In a remote camera head, a frameless motor drives a hollow reducer, and this part joins the two. The reducer's input ends in a flat face, 34 mm outside and 21 in the bore, with six evenly spaced M3 threads 4.5 deep on a radius of 13.75. Measured from that face, the motor's magnet ring (33 mm bore, 17 long) must sit from 6.5 to 23.5, and an encoder ring (33 bore, 4 long) from 24.5 to 28.5. The slip ring, a capsule of 18 mm that stands still, reaches through the middle to 1.5 mm from that face. A cable tube of 16 mm, which turns slowly, comes 0.5 mm past the face to meet it. This part runs round both at up to 4000 rpm. The motor gives 1.8 N m at its peak. 40 are needed a year.

The rings have no screw holes, so they are bonded. A seat of 32.96 mm leaves 0.02 all round for adhesive. At 1.8 N m the bond under the magnet ring sees only 0.06 MPa. A shoulder of 38 mm, 6.5 long, stops that ring at its right place under the stator.

The bore of 21 continues the reducer's and leaves 1.5 mm round the slip ring and 2.5 mm round the cable tube. Between bore and seat there is little room, so three M3 screws run through the full length and pull the hub onto the input. Their 5.5 mm heads reach out to the seat's edge, where they can catch the rings, so both rings are bonded on before the screws go in. The hub is 31 long, so a 35 mm screw enters the input by 4 and stops short of the bottom.

All diameters are turned from 6061-T6 bar, which helps them run true, and the three holes are drilled in a jig. Nothing on the hub centres it on the input, though: the 3.2 mm holes let it sit 0.1 mm off the axis. So a straight steel plug of 20.98 mm goes through both 21 mm bores and holds it while the screws are tightened. With 0.01 mm all round in each bore, the hub sits within 0.02 of the axis. The plug clears the screw heads by 0.5 mm, and is drawn out before the slip ring goes in. One plug serves every hub.

CAD program (FreeCAD, mm):

```python
"""Rotor hub. z = 0 is the face that lies on the reducer's input; the brief's distances from there run toward -z."""

import math
import FreeCAD as App
import Part
from FreeCAD import Vector

INPUT_SCREW_R = 13.75
HUB_L = 31
DOWN = Vector(0, 0, -1)


def polar(r, angle):
    return r * math.cos(math.radians(angle)), r * math.sin(math.radians(angle))


def ring_of(r, count, z):
    return [Vector(*polar(r, 360 * k / count), z) for k in range(count)]


def turned(*profile):
    """Revolves corners (diameter, z) about z."""
    points = [Vector(d / 2, 0, z) for d, z in profile]
    face = Part.Face(Part.makePolygon(points + points[:1]))
    return face.revolve(Vector(0, 0, 0), Vector(0, 0, 1), 360)


def drill(shape, d, points, way, depth):
    """Holes from points along way."""
    return shape.cut([Part.makeCylinder(d / 2, depth, p, way) for p in points])


hub = turned(
    (21, 0), (38, 0), (38, -6.5), (32.96, -6.5),
    (32.96, -HUB_L + 0.5), (32.96 - 2 * 0.5, -HUB_L),  # 0.5 chamfer
    (21, -HUB_L),
)
hub = drill(hub, 3.2, ring_of(INPUT_SCREW_R, 3, 0), DOWN, HUB_L)  # a plug of 20.98 through both bores centres the hub while these screws are tightened

result = hub
Part.show(result)
```
